Four groups of ferrite magnets line the 172 mm bore of a motor's steel yoke, and a bar in each gap between them keeps the groups apart and backs a thin liner on the inside. About the motor's axis, each gap is 22.5 degrees wide and the magnets reach from 66.15 to 85.95 mm radius; at both ends, 195 mm apart, lie 3 mm rings that are fixed to the bar by M4 x 12 screws at 76 mm radius. If the magnets' glue let go, a peak torque of 100 N m would push each group sideways with about 330 N; the bar must not shunt flux from pole to pole, and 4,000 are needed a year.

A steel bar would short-circuit neighbouring poles, so this one is aluminium. The section is constant along its length, and 4,000 bars use about 800 m of profile a year. That justifies an extrusion die and leaves only sawing to 195 mm, and drilling and tapping the ends.

The section is a solid arc segment from 66.25 to 85.85 mm radius, so it stays 0.1 mm within the magnets' inner and outer faces. At 76 mm radius it clears the magnets by 0.4 mm on each side, which allows for their tolerance. The corners are rounded by 1 mm.

The 330 N spreads over a flank of 19.6 x 195 mm, under 0.1 MPa. Each end has an M4 thread 12 mm deep at 76 mm radius; the screw uses 9 mm of it after the ring's 3 mm.

CAD program (CadQuery, mm):

```python
"""Cage bar."""

import math
import cadquery as cq

YOKE_BORE = 172
AIR_GAP = 0.8
CORE_D = 130
LINER_T = 0.3
GLUE = 0.05
TILE_L = 48.5
TILE_GAP = 0.2
TILES = 4
POLE_ARC = 67.5
FIELD_L = TILES * TILE_L + (TILES + 1) * TILE_GAP
LINER_R = CORE_D / 2 + AIR_GAP
FIELD_IN = LINER_R + LINER_T + GLUE
FIELD_OUT = YOKE_BORE / 2 - GLUE
BAR_PLAY = 0.4
CAGE_SCREW_R = 76
CAGE_TAP = 12
PITCH = {2.5: 0.45, 3: 0.5, 4: 0.7, 5: 0.8, 8: 1.25, 10: 1.5, 12: 1.75}


def polar(r, angle):
    return r * math.cos(math.radians(angle)), r * math.sin(math.radians(angle))


def lean(length, angle):
    return length * math.tan(math.radians(angle))


def drilled_depth(d, depth):
    return depth + 3 * PITCH[d]


def tapped(d, depth):
    """A blind tapped hole that goes down from the origin, with its pilot hole and the drill's point."""
    core, end = (d - PITCH[d]) / 2, drilled_depth(d, depth)
    return (
        cq.Workplane("XZ")
        .polyline([(0, 1), (d / 2, 1), (d / 2, -depth), (core, -depth), (core, -end), (0, -end - lean(core, 20))])
        .close()
        .revolve(360, (0, 0, 0), (0, 1, 0))
    )


def cage_bar_section():
    """An aluminium profile that fills the room between two poles. The origin is on the screws' axis, 76 mm out from the motor's axis, and x points outward."""
    half = (90 - POLE_ARC) / 2 - math.degrees(BAR_PLAY / CAGE_SCREW_R)
    inner, outer = FIELD_IN + 0.1, FIELD_OUT - 0.1
    return (
        cq.Workplane("XY", origin=(-CAGE_SCREW_R, 0, 0))
        .moveTo(*polar(inner, -half))
        .threePointArc(polar(inner, 0), polar(inner, half))
        .lineTo(*polar(outer, half))
        .threePointArc(polar(outer, 0), polar(outer, -half))
        .close()
    )


hole = tapped(4, CAGE_TAP)

result = (
    cage_bar_section()
    .extrude(FIELD_L)
    .edges("|Z")
    .fillet(1)
    .cut(hole.rotate((0, 0, 0), (1, 0, 0), 180))
    .cut(hole.translate((0, 0, FIELD_L)))
)
```
